- Lower part of a drone's slide-in battery. The aircraft also lands on it.
- Datum: the ground under the aircraft's middle; x across, y aft, z up.
- Bay: walls 32.6 apart, but only 30.3 between the ledges that carry the lid's edges, where the case slides through; the pack lies from y −19 to 49.
- Lid: bonded at z 18.85; its lip is 27.8 wide and 1 deep.
- Two pouch cells, 27 x 53 x 8 each, stacked, 36 g together, from y −6.1 to 46.9, with 1.5 foam at both ends. They need room to swell, and must never reach the board.
- Cell tabs: x ±7, leaving forward at z 5 and 13.
- Board: 27 x 9 x 0.8, underside z 11.7, holes at x ±10.6, y −13.2, for thread-forming screws, 1.4 in diameter and 4 long.
- Socket on the board: 11 wide, open to the front from z 12.5 up.
- Load: 21 N from the cells toward the board, three times a 20 g stop.
- It must not feed a fire.
- 500,000 a year.

The cells' 21 N must not reach the board, so a cross wall 1.1 mm thick stands between them. At rest the foam against it keeps the cells 2.6 mm from the board. Three ribs brace it from the front, two of them tied to the board's screw bosses. Two slots let the tabs through. The roots of wall, ribs and bosses have 0.5 mm radii, as that is where a knock would start a crack.

The case is a cup, 30 mm wide, injection moulded in flame-retardant PC-ABS. Its walls are 0.95 mm. From floor to lid that leaves 17.9 mm for 16 mm of cells, so 1.9 mm stays free for swelling, or 0.9 mm under the lid's lip.

The core pulls straight up, and also forms the socket's notch in the front wall. The lower edges are well rounded, at 2.6 mm, for landing and for sliding in.

The model, in FreeCAD:

```python
"""Battery case."""

import math

import FreeCAD as App
import Part
from FreeCAD import Vector

DRAFT = 1
BOSS_D = 3.2
PILOT_D = 1.1
THIN_BOARD = 0.8
PACK_W = 30
PACK_FRONT = -19
PACK_BACK = 49
PACK_H = 18.85
PACK_WALL = 0.95
CELL_T = 8
DIVIDER_Y, DIVIDER_T, DIVIDER_TOP, DIVIDER_RIB_TOP = -7.95, 1.1, 17, 9.5  # a ribbed wall stops the cells short of their board
PACK_INSIDE_R = 0.5  # at the roots of that wall, its ribs and the bosses
TAB_WAY = 4.6
PACK_BOARD_Z = 11.7
PACK_SCREWS = [(10.6, -13.2), (-10.6, -13.2)]
TAB_X = 7
PLUG_W = 11


def spread(height, taper):
    return height * math.tan(math.radians(taper))


def outline(width, length, radius, x, y, z):
    """A rectangle about (x, y), with round corners if it has a radius."""
    dx, dy = width / 2 - radius, length / 2 - radius
    corners = [Vector(x + dx, y + dy, z), Vector(x - dx, y + dy, z), Vector(x - dx, y - dy, z), Vector(x + dx, y - dy, z)]
    if not radius:
        return Part.makePolygon(corners + corners[:1])
    arcs = [Part.makeCircle(radius, c, Vector(0, 0, 1), 90 * i, 90 * i + 90) for i, c in enumerate(corners)]
    edges = []
    for arc, following in zip(arcs, arcs[1:] + arcs[:1]):
        edges += [arc, Part.makeLine(arc.Vertexes[-1].Point, following.Vertexes[0].Point)]
    return Part.Wire(edges)


def pad(width, length, radius, x, y, z0, z1, taper=DRAFT):
    """A block, rounded if it has a radius, that narrows from z0 toward z1."""
    inset = spread(abs(z1 - z0), taper)
    start = outline(width, length, radius, x, y, z0)
    end = outline(width - 2 * inset, length - 2 * inset, radius - inset if radius else 0, x, y, z1)
    return Part.makeLoft([start, end], True, True)


def notch(width, length, x, y, z0, z1):
    """A cutter through a wall along Y that widens from z0 up to z1."""
    low, high = width / 2, width / 2 + spread(z1 - z0, DRAFT)
    front = y - length / 2
    points = [Vector(x - low, front, z0), Vector(x + low, front, z0), Vector(x + high, front, z1), Vector(x - high, front, z1)]
    return Part.Face(Part.makePolygon(points + points[:1])).extrude(Vector(0, length, 0))


PACK_L, PACK_Y = PACK_BACK - PACK_FRONT, (PACK_BACK + PACK_FRONT) / 2


def pack_hull(wall):
    hull = pad(PACK_W - 2 * wall, PACK_L - 2 * wall, 3.2 - wall, 0, PACK_Y, PACK_H, wall)
    bottom = [e for e in hull.Edges if abs(e.CenterOfMass.z - wall) < 0.01]
    return hull.makeFillet(2.6 - wall, bottom)


def middle(edge):
    return edge.valueAt((edge.FirstParameter + edge.LastParameter) / 2)


def inside_corners(part):
    """The edges at which two faces meet in a notch."""
    found = []
    for edge in part.Edges:
        point = middle(edge)
        ways = [f.normalAt(*f.Surface.parameter(point)) for f in part.ancestorsOfType(edge, Part.Face)]
        if ways[0].dot(ways[-1]) < 0.6:
            step = (ways[0] - ways[-1]).normalize() * 0.02
            if part.isInside(point + step, 1e-6, False):
                found.append(edge)
    return found


face, screw_y = DIVIDER_Y + DIVIDER_T / 2, PACK_SCREWS[0][1]

divider = pad(PACK_W, DIVIDER_T, 0, 0, DIVIDER_Y, DIVIDER_TOP, 0, -0.5)
for s in (1, -1):
    divider = divider.cut(notch(TAB_WAY, 3, s * TAB_X, DIVIDER_Y, PACK_WALL + CELL_T / 2 - 1, PACK_H))
# it leads the cells' pad in
lead_in = [
    Vector(-PACK_W, face - 0.3, DIVIDER_TOP + 0.1),
    Vector(-PACK_W, face + 0.3, DIVIDER_TOP + 0.1),
    Vector(-PACK_W, face + 0.3, DIVIDER_TOP - 2),
]
divider = divider.cut(Part.Face(Part.makePolygon(lead_in + lead_in[:1])).extrude(Vector(2 * PACK_W, 0, 0)))
ribs = [pad(PACK_WALL, DIVIDER_Y - PACK_FRONT, 0, 0, (DIVIDER_Y + PACK_FRONT) / 2, DIVIDER_RIB_TOP, 0, -0.5)]
ribs += [pad(PACK_WALL, DIVIDER_Y - screw_y, 0, x, (DIVIDER_Y + y) / 2, DIVIDER_RIB_TOP, 0, -0.5) for x, y in PACK_SCREWS]
for rib in ribs:
    divider = divider.fuse(rib)

room = pack_hull(PACK_WALL).cut(divider)

case = pack_hull(0).cut(room)
boss_h = PACK_BOARD_Z - PACK_WALL / 2
for x, y in PACK_SCREWS:
    case = case.fuse(Part.makeCone(BOSS_D / 2 + spread(boss_h, 0.6), BOSS_D / 2, boss_h, Vector(x, y, PACK_WALL / 2)))
for x, y in PACK_SCREWS:
    case = case.cut(Part.makeCylinder(PILOT_D / 2, 3.8, Vector(x, y, PACK_BOARD_Z - 3.8)))
case = case.cut(notch(PLUG_W + 0.2, 3, 0, PACK_FRONT, PACK_BOARD_Z + THIN_BOARD - 0.1, PACK_H + 1))
case = case.Solids[0]
roots = [e for e in inside_corners(case) if middle(e).z < DIVIDER_TOP - 1 and middle(e).y > PACK_FRONT + PACK_WALL]  # of divider, ribs and bosses
case = case.makeFillet(PACK_INSIDE_R, roots)

result = case
Part.show(result)
```
